A paint atomiser hangs on a plastic sleeve, and this part fixes the sleeve to the robot's tool face. Datum: centre of the tool face, z toward the atomiser.

- Tool face: 99.96 mm register, 11 mm high, ending at z = 0; six M5 threads on a 75 mm circle from 0°; a 4 mm pin on the same circle at 15°.
- Hoses leave the tool face through a 60 mm opening.
- Sleeve: 116 mm bore, 132 mm outside, begins at z = 4. Six M4 screws enter radially at z = 18, from 30° on.
- Load: 15 kg, 300 mm out, so 44 N m at rest; up to 100 N m of torque.
- Solvent and overspray.
- 400 needed yearly. The atomiser is taken off for cleaning.

Two round fits in line call for a turned part. I use 6061-T6: light at the arm's far end, and solvent doesn't harm it.

The back has a recess 100 mm across and 3 mm deep that slips over the tool's register and centres the atomiser, so the 4 mm pin only has to set the angle. A 10 mm floor takes the six M5 screws. The bending load adds only 2 × 44 / (6 × 0.0375) = 390 N to the most loaded one.

In front, a ring 115.9 mm across enters the sleeve up to z = 30. The sleeve stands against a shoulder 4 mm wide. The ring is 12 mm thick, enough thread for the radial M4 screws, and its 92 mm inside leaves room for the M5 heads and their key. The 60 mm bore is chamfered on both sides where the hoses pass.

The part in build123d (millimetres):

```python
"""Applicator adaptor."""

import math
from typing import NamedTuple
from build123d import *

PITCH = {3: 0.5, 4: 0.7, 5: 0.8, 6: 1, 8: 1.25, 10: 1.5, 12: 1.75, 16: 2, 20: 2.5}
CLEAR = {3: 3.4, 4: 4.5, 5: 5.5, 6: 6.6, 8: 9, 10: 11, 12: 13.5, 16: 17.5, 20: 24}


class Holes(NamedTuple):
    """Like holes that go into a face. kind: drill, tap, ream, or flat for a spot face or counterbore. lead: a chamfer at the mouth."""
    on: Plane
    at: list
    d: float
    depth: float
    kind: str = "drill"
    fine: float = 0
    lead: float = 0

    @property
    def pitch(self):
        return self.fine or PITCH[self.d]


def polar(r, angle):
    return r * math.cos(math.radians(angle)), r * math.sin(math.radians(angle))


def circle_of(r, count, start=None, about=(0, 0)):
    """Evenly spaced places, which straddle the x axis unless a start angle is given."""
    first = 180 / count if start is None else start
    return [tuple(c + p for c, p in zip(about, polar(r, first + 360 * k / count))) for k in range(count)]


def top(z):
    return Plane.XY.offset(z)


def radial(r, angle, z):
    return Plane((*polar(r, angle), z), (0, 0, 1), (*polar(1, angle), 0))


PASSAGE = 30  # radius of the opening for the hoses
TOOL_PIN_ANGLE = 15
TOOL_SCREWS, TOOL_DOWEL = circle_of(37.5, 6, 0), [polar(37.5, TOOL_PIN_ANGLE)]  # places of the six M5 screws and the 4 pin, whose holes go through the floor
GUN_R = 66
SLEEVE, SLEEVE_BORE, ADAPTOR_T = (4, 255), 58, 30
SLEEVE_ROWS = 6
SLEEVE_SCREWS = [radial(GUN_R, a, z) for z in (18, SLEEVE[1] - 12) for a in range(30, 360, 360 // SLEEVE_ROWS)]


def profile(*corners):
    """Half section to revolve about z, from corners (radius, z) or (radius, z, chamfer)."""
    points = []
    for before, here, after in zip(corners[-1:] + corners[:-1], corners, corners[1:] + corners[:1]):
        spot = Vector(here[:2])
        points += [spot + (Vector(other[:2]) - spot).normalized() * here[2] for other in (before, after)] if len(here) > 2 else [spot]
    return Plane.XZ * Face(Wire.make_polygon(points))


def turned(section, at=Location()):
    return at * Solid.revolve(section, 360, Axis.Z)


def core_size(holes):
    """The drill that goes before a tap or a reamer."""
    if holes.kind == "tap":
        return round(holes.d - holes.pitch + 0.01, 1)
    return round(holes.d - (0.5 if holes.d > 13 else 0.2) * (holes.kind == "ream"), 1)


def run_on(holes):
    """How far that drill goes past the thread or the reamed seat."""
    return 2 * holes.pitch if holes.kind == "tap" else 0.5 * (holes.kind == "ream")


def drill(*tables):
    """Cuts holes into the piece being built."""
    for holes in tables:
        r, depth = holes.d / 2, holes.depth
        corners = [(0, 0), *[(r + holes.lead, 0)] * bool(holes.lead), (r, -holes.lead), (r, -depth)]
        if holes.kind in ("tap", "ream"):
            r, more = core_size(holes) / 2, run_on(holes)
            corners, depth = corners + [(r, -depth), (r, -depth - more)], depth + more
        cutter = turned(profile(*corners, (0, -depth - 0.6 * r * (holes.kind != "flat"))))
        add([holes.on * Pos(*spot) * cutter for spot in holes.at], mode=Mode.SUBTRACT)


ADAPTOR_HOLES = [Holes(top(10), TOOL_SCREWS, CLEAR[5], 10), Holes(top(10), TOOL_DOWEL, 4, 10, "ream"), *(Holes(seat.offset(SLEEVE_BORE - GUN_R), [(0, 0)], 4, 14, "tap") for seat in SLEEVE_SCREWS[:SLEEVE_ROWS])]

r = SLEEVE_BORE - 0.05
with BuildPart() as adaptor:
    revolve(profile((PASSAGE, 0, 1), (50, 0), (50, -3, 0.5), (r + 4, -3, 1), (r + 4, SLEEVE[0]), (r, SLEEVE[0]), (r, ADAPTOR_T, 1), (46, ADAPTOR_T, 0.5), (46, 10), (PASSAGE, 10, 1)))
    drill(*ADAPTOR_HOLES)

result = adaptor.part
```
